Skin for either side of a small drone's camera cage. It is bonded to a metal frame and fills the 1 mm gap between that frame and the camera. Datum: deck top; x rearward from the deck's centre, h up.

- Frame pins, upright, 3.5 × 1.6, at (−23.5, 10.2) and (19.4, 7.8).
- Frame feet pass through at x −25.1 to −21.9 and 17.1 to 21, up to h 3.5.
- The roof's underside passes h 20.8 at x 0 and falls 18° rearward. It rests on this part.
- Frame lugs pass through just under the roof, 2 deep: one from 22.5 to 18.9 ahead along the slope, one at x 17.1 to 21.
- Ahead of the front lug the 1 mm roof is narrower, and this part covers its edge.
- A 2 mm camera screw passes at (−22.8, 20.3); a 4.4 mm plastic pad is clamped round it.
- Boards and nuts stick out between x ±15, up to h 12.
- The same part serves left and right: 6,000 a year.

A flat part with no threads and two like faces can be routed from sheet and used on either side. I choose 1 mm phenolic laminate: it is light, stiff, bonds well, and cannot short the circuit boards beside it.

The outline follows the frame as an arch, open below for the boards. Its lower edge passes about 1 mm above the rear stack nuts. The pins fit slots of 3.6 × 1.7 mm, which set the position alone. The notches round feet and lugs have 0.45 mm of play along their sides. Their inside corners are rounded 0.8 mm for the cutter, and there the play shrinks. With 0.25 mm along the sides, square corners would clear by only 0.02 mm, less than the pins' own 0.05 mm each way, and the rear lug's sharp lower corner, 72°, would run 0.14 mm into the laminate. With 0.45 mm, square corners clear by 0.3 mm and the sharp one by 0.2 mm. This leaves 0.75 mm of laminate ahead of the front foot, the plate's narrowest strip.

Most of the top edge lies on the roof's underside and supports it. Ahead of the front lug the edge steps up 1 mm, level with the roof's top, and covers its narrower nose. The camera screw has a plain 2.2 mm hole, with flat laminate round it for the pad to grip.

CAD program (CadQuery, mm):

```python
"""Side plate."""

import math
import cadquery as cq

M2_CLEAR = 2.2
ROUTER_R = 0.8  # least inside corner of the routed plates
SLOPE, ROOF_H, ROOF_T = 18, 20.8, 1
PLATE_T = 1
FRONT_LEG, REAR_LEG = (-25.1, -21.9), (17.1, 21)
FOOT_H = 3.5
ROOF_SCREW_U, LUG_W, LUG_T, LUG_PLAY = (-20.7, 20.5), 3.6, 2, 0.45  # the play lets the lugs' sharp corners clear the notches' rounded ones
PIVOT = (-22.8, 20.3)
PINS = ((-23.5, 10.2), (19.4, 7.8))
PIN_L = 3.6
PIN_W = 1.7


def sin(degrees):
    return math.sin(math.radians(degrees))


def cos(degrees):
    return math.cos(math.radians(degrees))


def tan(degrees):
    return math.tan(math.radians(degrees))


def sloped(u, w):
    """A place under the roof as (x, h)."""
    return (u * cos(SLOPE) + w * sin(SLOPE), ROOF_H - u * sin(SLOPE) + w * cos(SLOPE))


def under_roof(x, w=0):
    """The place at x on the line w above the roof's underside."""
    return (x, ROOF_H - x * tan(SLOPE) + w / cos(SLOPE))


def outline(*corners):
    """A plate through corners (x, y) or (x, y, radius)."""
    body = cq.Workplane("XY").polyline([c[:2] for c in corners]).close().extrude(PLATE_T)
    for x, y, radius in (c for c in corners if len(c) == 3):
        body = body.edges(cq.selectors.NearestToPointSelector((x, y, PLATE_T / 2))).fillet(radius)
    return body


def lugs(play=0.0, past=0.0):
    """Corners of the two feet and the two roof lugs of a side frame; past runs on beyond the frame's edge."""
    front, rear = ROOF_SCREW_U[0] - LUG_W / 2 - play, ROOF_SCREW_U[0] + LUG_W / 2 + play
    feet = [[(a - play, -past), (b + play, -past), (b + play, FOOT_H + play), (a - play, FOOT_H + play)] for a, b in (FRONT_LEG, REAR_LEG)]
    a, b = REAR_LEG[0] - play, REAR_LEG[1] + play
    return feet + [[sloped(rear, past), sloped(front, past), sloped(front, -LUG_T - play), sloped(rear, -LUG_T - play)],
                   [under_roof(b, past), under_roof(a, past), under_roof(a, -LUG_T - play), under_roof(b, -LUG_T - play)]]


front_foot, rear_foot, front_lug, rear_lug = lugs(LUG_PLAY)
nose_lug = lugs(LUG_PLAY, ROOF_T)[2][1]
r = ROUTER_R
plate = outline((-26.3, 0), front_foot[0], (*front_foot[3], r), (*front_foot[2], r), front_foot[1], (-20.3, 0),
                (-20.3, 13.6, 1.5), (-16.2, 15.2, 2), (*sloped(-13.6, -7), 2), (*sloped(4, -6.1), 2.5), (*sloped(7, -3.4), 2),
                (*under_roof(17.6, -3.4), 1.5), (17.6, rear_foot[2][1]), (*rear_foot[2], r), rear_foot[1], (23.1, 0),
                (*under_roof(23.1), 1.2), rear_lug[0], (*rear_lug[3], r), (*rear_lug[2], r), rear_lug[1],
                front_lug[0], (*front_lug[3], r), (*front_lug[2], r), nose_lug, (*sloped(-26.9, ROOF_T), 2),
                (-31, 17.6, 2.5), (-26.3, 14.4, 3.5))
pivot = cq.Workplane("XY").pushPoints([PIVOT]).circle(M2_CLEAR / 2).extrude(PLATE_T)
pins = cq.Workplane("XY").pushPoints(PINS).slot2D(PIN_L, PIN_W, 90).extrude(PLATE_T)

result = plate.cut(pivot).cut(pins)
```
